Each drive wheel of a guided vehicle is turned by a hardened spur pinion with 20 teeth of module 1.5, 22 mm wide, whose axis lies 57 mm from the wheel's. Design the gear on the wheel side. It sits on the inner end of an aluminium hub, on a 54.96 mm spigot 20 mm long, and the hub has four M5 threads on a 66 mm pitch circle. Peak wheel torque is 30 N·m, in both directions. The gear runs in grease inside a closed case, and at assembly it must go in through a seal whose lip is 89 mm across. That comes to 80 gears yearly.

Centre distance fixes the teeth: 2 × 57 / 1.5 = 76 in all, so this gear has 56 and the step is 2.8:1. Its tips measure 87 mm and pass the 89 mm lip with 1 mm all round.

At 30 N·m the teeth carry 30 / 0.042 = 714 N. Over a 20 mm face that is about 57 MPa in bending, so wear matters more than strength. I take 42CrMo4, hob it and harden it to match the pinion. The bore is ground afterwards to 55 mm, because it centres the gear on the hub.

Making the gear as wide as the spigot is long supports it over its full width. Four 5.5 mm holes take the screws. They leave 4.4 mm of rim under the tooth roots and 2.75 mm to the bore. The teeth are cut 0.15 mm thin for backlash.

The model, in FreeCAD:

```python
"""Wheel gear."""

import math
import FreeCAD as App
import Part
from FreeCAD import Vector

CLEAR = {3: 3.4, 4: 4.5, 5: 5.5, 6: 6.6, 8: 9, 10: 11, 12: 13.5}
GEAR_MODULE = 1.5
GEAR_TEETH = 56
BACKLASH = 0.15
GEAR_W = 20
GEAR_BORE = 55
GEAR_PCD = 66
SIDES = (-1, 1)


def circle(d, count, start=0):
    """Places on a pitch circle."""
    return [Vector(d / 2 * math.cos(a), d / 2 * math.sin(a), 0) for a in (math.radians(start + 360 * k / count) for k in range(count))]


def gear_outline(teeth):
    """Involute teeth of 20 degrees, one of them on +X."""
    pitch_r = GEAR_MODULE * teeth / 2
    base, tip, root = pitch_r * math.cos(math.radians(20)), pitch_r + GEAR_MODULE, pitch_r - 1.25 * GEAR_MODULE

    def half_angle(r):
        involute = lambda radius: math.tan(a := math.acos(min(base / radius, 1))) - a
        return (math.pi * GEAR_MODULE / 2 - BACKLASH) / (2 * pitch_r) + involute(pitch_r) - involute(r)

    start = max(base, root + 0.35 * GEAR_MODULE)
    flank = [(root, half_angle(start) + 0.22 * GEAR_MODULE / root)] + [(r, half_angle(r)) for r in (start + (tip - start) * k / 3 for k in range(4))]
    corners = [(r, 2 * math.pi * k / teeth + side * a) for k in range(teeth) for side in SIDES for r, a in flank[::-side]]
    points = [Vector(r * math.cos(a), r * math.sin(a), 0) for r, a in corners]
    return Part.Face(Part.makePolygon(points + points[:1]))


gear = gear_outline(GEAR_TEETH).extrude(Vector(0, 0, GEAR_W))
holes = [Part.makeCylinder(GEAR_BORE / 2, GEAR_W)]
holes += [Part.makeCylinder(CLEAR[5] / 2, GEAR_W, p) for p in circle(GEAR_PCD, 4)]

result = gear.cut(holes)
Part.show(result)
```
